A small cage inside a server lifts out by the front corner of its sheet-metal top. We want a pad there that shows the technician where to take hold and gives the thumb a smooth place to press, at about 10 N.

Datum: the midpoint between two 2.6 mm holes in the sheet, on its upper face. The holes lie 4.5 mm to the left and right. The sheet is 1 mm thick. Its front edge is 7 mm ahead of the datum and its left edge 10 mm away; the corner between them is rounded by 6 mm. The server's cover shuts 1 mm above the sheet. Below it, 10 mm is free. The pad stays on for the server's life, in warm air. One per server, 2,000 a year.

The cover decides the thickness. There is 1 mm of room, but the bent heights of the cage and the cover can each be 0.2 mm out, which leaves 0.6 mm at worst. A pad of 0.95 mm would then hold the cover up by 0.35 mm, however exactly it is moulded. So the pad is 0.5 mm, which still leaves 0.1 mm in that case. Its thickness remains the size to check on every batch.

No screw head fits in that height, so the fixing goes downwards. Two moulded pegs of 2.5 mm pass through the holes and are heat-staked below the sheet to heads 3.75 mm wide and 0.5 mm high.

The outline is a plain slot shape, 17 x 6 mm. It is long enough for a thumb and covers both pegs, and it stays 1.5 mm inside the left edge and 4 mm behind the front edge, clear of the rounded corner. Round ends leave no corner to catch a glove. PC-ABS V0 still fills 0.5 mm over so short a length, stakes cleanly, and can be coloured bright yellow right through, so the mark can't wear off as paint would.

The part in OpenSCAD (millimetres):

```openscad
// Riser grip.

$fn = 96;

T = 1;
PAD_T = 0.5;  // the cover is 1 above the sheet, or 0.6 at worst
RISER_GRIP_W = 6;
RISER_GRIP_L = 17;
RISER_GRIP_PEGS = [[-4.5, 0], [4.5, 0]];

staked = true;
eps = 0.01;  // overlap between joined bodies

// Pegs through 1 mm of sheet: with their heads, or as moulded.
module stakes(places, d, staked) {
    reach = staked ? T + eps : T + 0.5 * pow(1.5, 2);
    for (p = places) translate(p) {
        translate([0, 0, -reach])
            cylinder(d = d, h = reach + eps);
        if (staked)
            translate([0, 0, -T - 0.5])
                cylinder(d = 1.5 * d, h = 0.5);
    }
}

module slot(length, width) {
    hull()
        for (side = [-1, 1])
            translate([side * (length - width) / 2, 0])
                circle(d = width);
}

module grip() {
    union() {
        linear_extrude(height = PAD_T)
            slot(RISER_GRIP_L, RISER_GRIP_W);
        stakes(RISER_GRIP_PEGS, 2.5, staked);
    }
}

grip();
```
